- The skin between a 200 mm wafer and the electrode that holds it by charge.
- Electrode: 0.04 mm foil, about 233 cm², 2 mm inside this part's rim and 1.1 inside its other edges. A 0.05 film of the same outline lies below.
- Body face, from its centre: 196 mm across, flats 193.2 apart in y, edges chamfered 0.5. Gas holes at the centre and every 45° on radius 71.2. Lift pin mouths 5.2 mm, at (±57.5, ±33.4).
- The electrode's contact goes down a 20 by 1.6 slot at y 31.1, mouths R1, through 20.14 mm, into a pocket 21.4 across and 0.6 deep at y 44.8, which a neck 7.2 wide joins to the slot. Cover it there too, but bare 50 mm² for a sprung contact. Epoxy, cast into the slot once the contact is folded, seals it against the helium.
- 1,200 V must grip with 158 N across a 5 µm gap.
- Spread helium at 20 torr; seal it at rim and pins.
- Oxygen and fluorocarbon plasma, 10 to 80 °C. Yearly need: 600.

Grip sets the thickness. Polyimide of 0.025 on epoxy adhesive presses down to 0.07 mm over the copper, which gives 208 N across the 5 µm gap; 0.10 mm would give 114 N. Beside the copper this part is 0.11 mm thick, and its adhesive seals every edge of the foil.

The sheet is die-cut, 194.6 mm across, so that it ends inside the body's chamfer. Eight 2 mm channels with forks start from the centre and cross the gas holes. They stop at least 6.7 mm short of the rim, and that band seals the helium. The pin openings are 6 mm, clear of the metal mouths.

The contact's cover is a 19 mm tab on a 4 mm lead, slit from the sheet's own middle. It passes the 20 mm slot and folds on R1 at each end. The hole it leaves serves as the helium hub. A 10.2 mm window bares 82 mm² of copper.

The part in build123d (millimetres):

```python
"""Upper insulator."""

from math import cos, pi, radians, sin
from build123d import *

THICKNESS = 20.3
LOWER_T = 0.05  # 0.025 of polyimide on a bond layer of 0.025
COPPER_T = 0.04
UPPER_T = 0.07  # over the copper: 0.025 of polyimide, and what stays there of its 0.05 of adhesive
FILM_T = LOWER_T + COPPER_T + UPPER_T
FILM_INSET = 0.7
FILM_PIN_D = 6
EDGE_SEAL, SEAL = 2, 1.1  # film beyond the copper at the rim, and at all other edges
FLANGE_D = 230
HEIGHT = THICKNESS - FILM_T
TOP_D, TOP_FLATS = 196, 193.2  # SEMI M1 200 mm wafer, notched only: it overhangs by 2, and its notch lies over a flat
PIN_PITCH = (115, 66.8)
SPOKES, GAS_R = 8, 71.2
CONTACT_ANGLE = 90
POCKET_DEPTH = 0.6  # faces the base's insulating connector, whose O-ring keeps helium and vacuum off the pad
SLOT_Y = 31.1
SLOT_W = 1.6
FOLD_R = 1  # the slot's mouths, over six times the film's thickness
CHANNEL_W = 2
SPOKE_END, SPOKE_END_AT_FLAT = 89.5, 88
FORK_ANGLE, FORK_R, FORK_ARM = 50, 12.7, 30
LEAD_W, TAB_D, PAD_D = 4, 19, 10.2
SLIT = 0.1  # one knife parts lead and tab from the film round them
LANCE_W, HUB_D = LEAD_W + 2 * SLIT, TAB_D + 2 * SLIT  # the room that they leave
FOLD_Y = SLOT_Y + SLOT_W / 2 + FOLD_R
DROP = HEIGHT - POCKET_DEPTH - 2 * FOLD_R  # straight length of the lead in the slot
TAB_Y = 2 * FOLD_Y - DROP - pi * (FOLD_R + FILM_T / 2)  # where the film's centre lands after both folds
JOG_X, JOG_R = -(LEAD_W + CHANNEL_W) / 2, 2.5
JOG_START, JOG_TURN, JOG_END = 28.8, 35, 37.8
SPOKE_ANGLES = [360 / SPOKES * i for i in range(SPOKES)]
PINS = GridLocations(*PIN_PITCH, 2, 2).locations
FROM_Y = (Align.CENTER, Align.MIN)


def polar(radius, angle):
    return radius * cos(radians(angle)), radius * sin(radians(angle))


def outline(inset):
    """The wafer face with its two flats, set back by inset."""
    with BuildSketch() as face:
        Circle(TOP_D / 2 - inset)
        Rectangle(FLANGE_D, TOP_FLATS - 2 * inset, mode=Mode.INTERSECT)
    return face.sketch


def channel(points, radius, grow):
    """A channel with round ends along a line with rounded corners."""
    with BuildSketch() as way:
        with BuildLine():
            FilletPolyline(*points, radius=radius)
            offset(amount=CHANNEL_W / 2 + grow)
        make_face()
    return way.sketch


def channels(grow):
    """The helium channels and the room that the tab leaves, wider by grow at each edge."""
    apex = GAS_R + FORK_R - FORK_R / sin(radians(FORK_ANGLE))
    along, aside = polar(FORK_ARM, FORK_ANGLE)
    fork = channel([(apex + along, -aside), (apex, 0), (apex + along, aside)], FORK_R, grow)
    jog = channel([(JOG_X, JOG_START), (JOG_X, JOG_TURN), (0, JOG_END)], JOG_R, grow)
    with BuildSketch() as pattern:
        Circle(HUB_D / 2 + grow)
        for angle in SPOKE_ANGLES:
            start = JOG_END if angle == CONTACT_ANGLE else 0
            end = SPOKE_END_AT_FLAT if angle % 180 == CONTACT_ANGLE else SPOKE_END
            with PolarLocations((start + end) / 2, 1, angle):
                SlotCenterToCenter(end - start, CHANNEL_W + 2 * grow)
        with PolarLocations(0, SPOKES):
            add(fork)
        add(jog)
        with Locations((JOG_X / 2, JOG_START)):
            SlotCenterToCenter(-JOG_X, CHANNEL_W + 2 * grow)
        Rectangle(LANCE_W + 2 * grow, FOLD_Y, align=FROM_Y)
        with Locations(((LEAD_W + SLIT) / 2, FOLD_Y)):
            Circle(SLIT / 2 + grow)
    return pattern.sketch


def deck(rim=0, seal=0):
    """What lies on the wafer face, set back by rim at the outside and by seal at all other edges."""
    shape, cuts = outline(FILM_INSET + rim), channels(seal)
    with BuildSketch() as sheet:
        add(shape)
        add(cuts, mode=Mode.SUBTRACT)
        with Locations(*PINS):
            Circle(FILM_PIN_D / 2 + seal, mode=Mode.SUBTRACT)
    return sheet.sketch


def tab(seal=0):
    """What lies in the pocket, set back by seal."""
    with BuildSketch() as shape:
        with Locations((0, TAB_Y)):
            Circle(TAB_D / 2 - seal)
        with Locations((0, FOLD_Y)):
            Rectangle(LEAD_W - 2 * seal, TAB_Y - FOLD_Y, align=FROM_Y)
    return shape.sketch


def folded(on_top, in_pocket, z, thickness):
    """A ply z above the wafer face of the pedestal: its sheet, its lead down the slot, and its tab."""
    upper_fold = Axis((0, FOLD_Y, -FOLD_R), (1, 0, 0))
    lower_fold = Axis((0, FOLD_Y, -FOLD_R - DROP), (1, 0, 0))
    with BuildPart() as ply:
        extrude(in_pocket.moved(Pos(Z=POCKET_DEPTH - HEIGHT - z)), thickness, dir=(0, 0, -1))
        end = ply.faces().sort_by(Axis.Y)[0]
        revolve(end, lower_fold, -90)
        section = end.rotate(lower_fold, -90)
        extrude(section, DROP, dir=(0, 0, 1))
        revolve(section.moved(Pos(Z=DROP)), upper_fold, -90)
        extrude(on_top.moved(Pos(Z=z)), thickness, dir=(0, 0, 1))
    return ply.part


def make_electrode():
    # Electrode, lead and contact pad in one rolled foil
    return folded(deck(EDGE_SEAL, SEAL), tab(SEAL), LOWER_T, COPPER_T)


# Coverlay that carries the wafer. Its adhesive, thicker than the copper, embeds every edge of it in one unbroken seal
sheet, electrode = folded(deck(), tab(), LOWER_T, COPPER_T + UPPER_T), make_electrode()
with BuildPart() as coverlay:
    add(sheet)
    add(electrode, mode=Mode.SUBTRACT)
    # Window that bares the contact pad
    with Locations((0, TAB_Y, POCKET_DEPTH - HEIGHT)):
        Hole(PAD_D / 2, FILM_T)

result = coverlay.part
```
